Inside a cast-epoxy voltage transformer, a conductor has to run from each end of the high-voltage coil up through a bushing to the terminal at its tip.

- Start: 15 mm inside the coil's end face, running straight out of it, level.
- The bushing's axis leans outward by 22° from upright. It crosses the level of the start 20 mm outside the coil's end face.
- End: on that axis, 267 mm beyond the crossing; the last 15 mm sit in the terminal's socket.
- The coil's own wire is 0.18 mm thick and is spliced to the start.
- The bushing's trunk is Ø46, and its wet surface may be at earth potential.
- 24 kV between phases, so 19.6 kV peak to earth, with impulses of 125 kV; 25 mA.
- It must keep its place while resin is poured round it.
- Two in each transformer, 1,200 a year.

The field round the wire decides its thickness, not the 25 mA. In the middle of a Ø46 bushing it is 19.6 / (2 × ln(23 / 2)) = 4 kV/mm at the surface of a 4 mm wire. The coil's own 0.18 mm wire, led up the same way, would see 39 kV/mm, more than epoxy stands. A 125 kV impulse puts 26 kV/mm on the 4 mm wire, to be tested.

So the lead is round copper wire of Ø4. It is also stiff enough to stay on the bushing's axis while the resin flows in, and copper takes both the splice at the coil and the solder in the terminal.

The shape is two straights and one bend of 68°, made on a wire bender. The bend lies where the bushing's axis meets the level of the coil's outlet, so the long leg runs up the middle with equal resin all round. Its radius is 8 mm, twice the wire's diameter.

The part in CadQuery (millimetres):

```python
"""VT lead."""

from math import cos, radians, sin, tan
import cadquery as cq


def polar(radius, angle, centre=(0, 0)):
    return (centre[0] + radius * cos(radians(angle)), centre[1] + radius * sin(radians(angle)))


VT_PRIMARY = (171, 100)
VT_LEAD_IN = 15
BUSHING_SPLAY = 22
BUSHING_ROOT = (50, 218)
VT_STEM_START = 305
VT_LEAD_D = 4
VT_LEAD_Z = 267


def vt_lead():
    """From an end of the high-voltage coil up the bushing into its terminal.

    x = 0 is the middle of the coil, whose end face is at x = 50; z = 0 is the face that the transformer stands on.
    """
    rise = 90 - BUSHING_SPLAY
    start = VT_PRIMARY[1] / 2 - VT_LEAD_IN
    knee = BUSHING_ROOT[0] + (VT_LEAD_Z - BUSHING_ROOT[1]) * tan(radians(BUSHING_SPLAY))
    bend_radius = 2 * VT_LEAD_D
    setback = bend_radius * tan(radians(rise / 2))
    path = (
        cq.Workplane("XZ")
        .moveTo(start, VT_LEAD_Z)
        .lineTo(knee - setback, VT_LEAD_Z)
        .tangentArcPoint(polar(setback, rise, (knee, VT_LEAD_Z)), relative=False)
        .lineTo(*polar(VT_STEM_START + VT_LEAD_IN, rise, BUSHING_ROOT))
    )
    return cq.Workplane("YZ", origin=(start, 0, VT_LEAD_Z)).circle(VT_LEAD_D / 2).sweep(path)


result = vt_lead()
```
